- Purpose: let dirt into a robot vacuum's dust bin, and keep it there when the fan stops or the bin is carried.
- Opening: 76 mm wide and 15 mm high, in the bin's nearly upright front wall. Take its lower edge as zero height.
- Inside the bin, the wall is flat for 11 mm above the opening and at least 10 mm to each side. The bin's floor is 4 mm below the opening.
- Air flows inward, driven by a fan of up to 4 kPa. The passage must open widely for fluff and crumbs.
- Dry dust and hair, sometimes damp; thousands of openings.
- 60,000 a year.

A one-way door is needed that light suction opens and its own weight closes. A hinged plate would need a pin, where hair could wind up. A sheet of EPDM rubber bends instead, and stands damp and repeated flexing.

It is a plain rectangle, 80 × 23 × 1 mm, cut from sheet with a steel-rule die, so it needs no mould. It hangs inside the wall and overlaps the opening by 2 mm at each side and below. That also leaves 2 mm to the bin's floor, so it swings free. Above the opening 6 mm remain, and the upper 4 mm of that is glued.

The hanging part weighs about 1.8 g. Lifting that weight takes 0.018 N over 1,140 mm², or 16 Pa. Bending the rubber takes more, which is to be tested, but the fan has up to 4,000 Pa. The corners have 2 mm radii.

The part in CadQuery (millimetres):

```python
"""Inlet flap, drawn lying flat with its middle on the origin; y runs along its height. Once it hangs, its middle is 9.5 above the opening's lower edge."""

import cadquery as cq

INLET_X = 38
INLET_Z = (22, 37)

width = 2 * INLET_X + 4
height = INLET_Z[1] - INLET_Z[0] + 8
thick = 1

result = (
    cq.Workplane("XY")
    .rect(width, height)
    .extrude(thick)
    .edges("|Z")
    .fillet(2)
)
```
